- A wire feeder's metal body carries welding voltage, up to about 100 V. This part keeps it from the earthed steel bracket that holds it.
- Datum: middle of the four fixing screws; x forward, z up.
- Feeder: flat flank with M6 threads at x ±50, z ±24. It begins at x 80, runs back past x -97, and reaches above and below the bracket.
- Bracket: 6 mm thick and 80 mm wide (z ±40). It ends at x -69 and runs on forward past the feeder.
- The screws pass through insulating bushes with an 8.5 mm shank, which reach 8.5 mm in from the bracket's far face.
- Carries 4 kg and the screws' clamping, tightened to 5 N m; must not creep loose.
- Warm, with spatter and metal dust. 400 a year.

The part is squeezed for years between two metal faces near hot spatter. A soft plastic would creep and let the screws loosen, so I use phenolic laminate. It is milled from sheet, since a laser would char the edge, and charred edges conduct.

At 3 mm thick it also suits the bushes. They pass the 6 mm bracket and enter the plate by 2.5 mm, so no bare screw faces the bracket. Four 9 mm holes clear their 8.5 mm shanks, and the bushes locate the plate.

Dust can bridge a short edge, so the plate stands out beyond the metal. It is 170 x 90 mm, which gives 5 mm past the bracket above and below, 16 mm past its end, and 5 mm past the feeder's front. The shortest way round the edge is 5 + 3 = 8 mm. The corners have a 6 mm radius.

The part in CadQuery (millimetres):

```python
"""Feeder insulator. The middle of its four screws lies at x = -125, y = 0; x points forward, y up, and z from the feeder's flank (z = 0) to the bracket."""

import cadquery as cq

FEEDER_SCREWS = [(-125 + a * 50, b * 24) for a in (1, -1) for b in (1, -1)]
FEEDER_BUSH_HOLE = 9
LENGTH, WIDTH, THICKNESS = 170, 90, 3
CORNER_R = 6

result = (
    cq.Workplane("XY")
    .center(-125, 0)
    .rect(LENGTH, WIDTH)
    .extrude(THICKNESS)
    .edges("|Z")
    .fillet(CORNER_R)
    .cut(cq.Workplane("XY").pushPoints(FEEDER_SCREWS).circle(FEEDER_BUSH_HOLE / 2).extrude(THICKNESS))
)
```
